- Raises a 28 g laser scanner above a drone's roof, so that it sees all round over the front rotors.
- Datum: the flat, 40 mm round seat on the hatch.
- The front rotors' hub screws reach 18.6 above the seat. The scanner's optical band starts 5 above its foot, and should clear them by 5 or more.
- Scanner: foot 27 across, with a stem 12.6 across that hangs 16 below it and carries the cable. Three M2.5 threads, 4.5 deep, on a 20 mm circle.
- Hatch: a 12 mm cable hole and three screw holes on the same circle. Screws come from below.
- A rubber gasket, 27 across with a 13 mm hole and 0.4 thick when squeezed, lies at each end.
- Rain, and vibration from the rotors.
- 30 a year.

Height comes first. At 20 mm, with two gaskets, the optical band starts 20 + 0.8 + 5 = 25.8 above the seat, which is 7 over the hub screws.

The scanner weighs only 28 g, so sintered PA12 is stiff enough as a thick-walled cone. It is 39 across at the foot, to cover the hatch's seat, and 28.4 at the top, just more than the scanner's foot. The foot bears only on the 27 mm gasket: its outer 6 mm hangs 0.4 clear of the seat, and rain can stand in that gap, outside the seal. Both ends are flat for the gaskets.

The 13 mm bore passes the stem and its cable. Three 2.9 holes run the full height, so long screws from inside the hatch clamp hatch, mast and scanner in one stack. No thread is cut in nylon, and no screw head faces the rain. Between bore and screw holes 2 mm of wall remains.

The part in build123d (millimetres):

```python
"""Scanner mast. Z = 0 is its underside, which the gasket holds 0.4 above the hatch's seat."""

import math
from build123d import *

CLEAR = {2: 2.4, 2.5: 2.9, 3: 3.4, 4: 4.5}
MAST_H = 20
MAST_PCD = 20
MAST_BORE = 13
Z = Vector(0, 0, 1)
CUT = Mode.SUBTRACT


def polar(r, angle):
    return r * math.cos(math.radians(angle)), r * math.sin(math.radians(angle))


def face_of(points, r=0):
    """A polygon; r, or a point's third number, rounds its corners."""
    turn = sum(a[0] * b[1] - a[1] * b[0] for a, b in zip(points, [*points[1:], points[0]]))
    face = Face(Wire.make_polygon([p[:2] for p in (points if turn > 0 else points[::-1])]))
    for p in points:
        if radius := p[2] if len(p) > 2 else r:
            face = face.fillet_2d(radius, [min(face.vertices(), key=lambda v: math.dist((v.X, v.Y), p[:2]))])
    return face


def spun(profile):
    """A body of revolution about Z from (radius, z) points."""
    return Solid.revolve(Plane.XZ * face_of(profile), 360, Axis.Z)


def turned(profile, at=(0, 0, 0), way=Z, mode=Mode.ADD):
    add(Plane(at, z_dir=way) * spun(profile), mode=mode)


def boss(at, way, d, length, mode=Mode.ADD):
    add(Solid.make_cylinder(d / 2, length, Plane(at, z_dir=way)), mode=mode)


def bore(at, way, d, depth):
    boss(at, way, d, depth, CUT)


MAST_SCREWS = [polar(MAST_PCD / 2, a) for a in (90, 210, 330)]

with BuildPart() as mast:
    turned([(MAST_BORE / 2, 0), (19.5, 0), (19.5, 3), (17.8, 4.5), (15.2, MAST_H - 1), (14.2, MAST_H), (MAST_BORE / 2, MAST_H)])
    for x, y in MAST_SCREWS:
        bore((x, y, 0), Z, CLEAR[2.5], MAST_H)

result = mast.part
```
